Design the upper of a toy boxer's shoe. It surrounds the foot and holds a small toe roller down in the sole. 120,000 a year, the same piece for both feet.

Origin: the sole's top face on the foot's middle line; x across, y backward, z up.

- The sole has 2 mm holes, 2.9 deep, at (±7, −1.5) and (±6.4, −14). The one at (7, −1.5) is round; the others are slots pointing at it.
- Toe roller: 9 mm diameter, 3 wide, axis at y −21, z 0. Its 2.8 mm stubs reach x ±4.7, and the sole holds their lower half.
- The foot comes in from above, after the shoe is pressed on to the sole. It is 10 mm wide from y −8.3 to 5.8. Its lacing, 6.8 wide, runs on to y −17.4.
- A heel wheel with its keeper fills x ±5.2 behind the foot; wheel diameter 21 mm, axis at y 17, z 6.
- The boxer weighs 1.2 N, and at worst one toe carries it all.

The foot comes down into the shoe after it is pressed on to the sole, so the shoe has to stay open above it. An opening runs from the lacing out through the heel, 7.2 mm wide at the laces and 10.5 at the foot. That leaves 0.2 to 0.25 mm on each side, and lets the heel wheel stand between the shoe's rear ends.

The toe stays roofed. The outside is about 6.2 mm high over the roller and the wall 1.25 mm, so the 4.5 mm wheel radius has about 0.45 mm above it. Half-round 3 mm seats in two inner blocks close over the roller's stubs.

Four 2 mm pegs, 2.6 long, press into the sole. Each stands under a block joined to the side wall, because the thin rim alone could not carry it. The load is tiny, so an ABS shell is enough. Opening and pegs all lie along z, which suits a two-part injection mould.

CAD program (CadQuery, mm):

```python
"""Shoe."""

import math
import cadquery as cq

DRAFT = 0.8
EASE, CRUSH = 0.05, 0.2  # a peg's shank is under its hole, and its four crush ribs are over it
LAND, TIGHT_SMALL = 1, 0.04  # only a short land at its root is over the hole all round; a thumb presses a peg home with about 45 N
RIB_PITCH = 0.5
END_PLAY = 0.25
LEAD_IN = 0.35
SEAM = 0.3  # the depth of a moulded seam or sunk panel
SMALL_PEG, PEG_LENGTH = 2, 2.6
ROLLER_D, ROLLER_WIDTH, ROLLER_BORE = 9, 3, 3
TOE_ROLLER = (-21, ROLLER_D / 2)
SHOE_PEGS = [(side * x, y) for side in (1, -1) for x, y in ((7, -1.5), (6.4, -14))]
SHOE_PLAN = [(9.2, 9.5, 1.5), (9.4, -12, 20), (7.8, -27.8, 3)]
SHOE_SIDE = [(11, -3), (11, 3.5, 1), (3, 6, 2), (-5, 6.4, 1), (-8, 9.4, 1), (-18, 6.4, 3), (-24, 6, 8), (-30, 3.4), (-30, -3)]

SLOPE = math.tan(math.radians(DRAFT))


def heading(a, b):
    return math.degrees(math.atan2(b[1] - a[1], b[0] - a[0]))


def anticlockwise(points):
    area = sum(a[0] * b[1] - a[1] * b[0] for a, b in zip(points, points[1:] + points[:1]))
    return points if area >= 0 else points[::-1]


def poly(workplane, corners, inset=0.0):
    """A polygon through corners (x, y) or (x, y, radius), moved in by the inset."""
    corners = anticlockwise(list(corners))
    points = [cq.Vector(c[0], c[1]) for c in corners]
    ways = [(b - a).normalized() for a, b in zip(points, points[1:] + points[:1])]
    moved = []
    for k, point in enumerate(points):
        a, b = (cq.Vector(-way.y, way.x) for way in (ways[k - 1], ways[k]))
        moved.append(point + (a + b) * (inset / (1 + a.dot(b))))

    for k, (corner, point) in enumerate(zip(corners, moved)):
        a, b = ways[k - 1], ways[k]
        rounded = len(corner) == 3 and corner[2] > 0
        start = point
        if rounded:
            turn = math.atan2(a.cross(b).z, a.dot(b))
            radius = max(corner[2] - inset * math.copysign(1, turn), 0.15)
            room = 0.49 * min((point - moved[k - 1]).Length, (moved[(k + 1) % len(moved)] - point).Length)
            run = min(radius * math.tan(abs(turn) / 2), room)
            start = point - a * run
        workplane = workplane.lineTo(start.x, start.y) if k else workplane.moveTo(start.x, start.y)
        if rounded:
            middle = point + (b - a).normalized() * (run * math.tan(abs(turn) / 4))
            end = point + b * run
            workplane = workplane.threePointArc((middle.x, middle.y), (end.x, end.y))
    return workplane.close()


def paired(half):
    """Corners of the +x half, and their mirror image."""
    return [*half, *((-c[0], *c[1:]) for c in reversed(half))]


def rect(x0, y0, x1, y1, radius=0.0):
    return [(x0, y0, radius), (x1, y0, radius), (x1, y1, radius), (x0, y1, radius)]


def lofted(corners, levels, plane="XY"):
    """A solid through levels (z, inset) of one outline."""
    wires = [poly(cq.Workplane(plane).workplane(offset=z), corners, inset).val() for z, inset in levels]
    return cq.Workplane(obj=cq.Solid.makeLoft(wires, True))


def window(corners, height):
    """A tool for a cut right through, narrowest at the bottom, where the mould's halves meet."""
    return lofted(corners, [(0, 0), (height, -SLOPE * height)])


def ribs(size, length, slot=False):
    """Four crush ribs down z for a hole of this size, ramped at the end that enters first. For a slot, two face each flank."""
    tip, half = (size + CRUSH) / 2, RIB_PITCH / 2
    flank = [(tip - 2 * CRUSH, -half - 2 * CRUSH), (tip, -half), (tip - half, 0), (tip, half), (tip - 2 * CRUSH, half + 2 * CRUSH)]
    section = paired(flank) if slot else [(tip, 0), (0, tip), (-tip, 0), (0, -tip)]
    return lofted(section, [(0, 0), (0.6 - length, 0), (-length, CRUSH)])


def peg(size, length, slot=False):
    """A peg that points down: tight as far as a land past the hole's mouth, and eased from there on."""
    tight, eased = (size + TIGHT_SMALL) / 2, (size - EASE) / 2
    return (
        cq.Workplane("XZ")
        .polyline([
            (0, 0),
            (tight, 0),
            (tight, -LAND),
            (eased, -LAND - 0.1),
            (eased, LEAD_IN - length),
            (size / 2 - LEAD_IN, -length),
            (0, -length),
        ])
        .close()
        .revolve(360, (0, 0, 0), (0, 1, 0))
        .union(ribs(size, length - LEAD_IN - 0.05, slot))
    )


def shoe_body(wall):
    plan = lofted(paired(SHOE_PLAN), [(0, wall), (10, wall + 0.7)])
    drops = ((-10, 2.9), (-7.8, 0.8), (-5.6, 0), (5.6, 0), (7.8, 0.8), (10, 2.9))
    return plan.intersect(lofted(SHOE_SIDE, [(x, wall + drop) for x, drop in drops], "YZ"))


gap = ROLLER_WIDTH / 2 + END_PLAY
shoe = shoe_body(0)

# the toe cap's seam
seam = lofted(paired([(5.8, -26, 2), (7.2, -19), (6.4, -19), (5.2, -25.2, 1.4)]), [(8, 0), (2, SLOPE * 6)])
shoe = shoe.cut(seam.cut(shoe.translate((0, 0, -SEAM))))

# the hollow, less the bosses over the pegs and beside the toe roller
hollow = shoe_body(1.25)
for x, y in SHOE_PEGS:
    side = math.copysign(1, x)
    hollow = hollow.cut(window(rect(side * (abs(x) - 1.5), y - 1.7, side * 10, y + 1.7, 0.8), 10))
for side in (1, -1):
    hollow = hollow.cut(window(rect(side * (gap + 0.1), TOE_ROLLER[0] - 2.7, side * 5, TOE_ROLLER[0] + 2.7), 10))
shoe = shoe.cut(hollow)

shoe = shoe.cut(window(paired([(3.6, -17.7, 0.6), (3.6, -8.6), (5.25, -8.6), (5.25, 14)]), 11))

# the toe roller's seat
shoe = shoe.cut(cq.Workplane("YZ", origin=(-5.6, TOE_ROLLER[0], 0)).circle(ROLLER_BORE / 2).extrude(11.2))

# Only the datum's hole is round: the others are slots that point at it, so that the two mouldings may shrink unlike.
datum = SHOE_PEGS[0]
for place in SHOE_PEGS:
    slot = place != datum
    angle = heading(datum, place) + 90 if slot else 0
    shoe = shoe.union(peg(SMALL_PEG, PEG_LENGTH, slot).rotate((0, 0, 0), (0, 0, 1), angle).translate((*place, 0)))

result = shoe
```
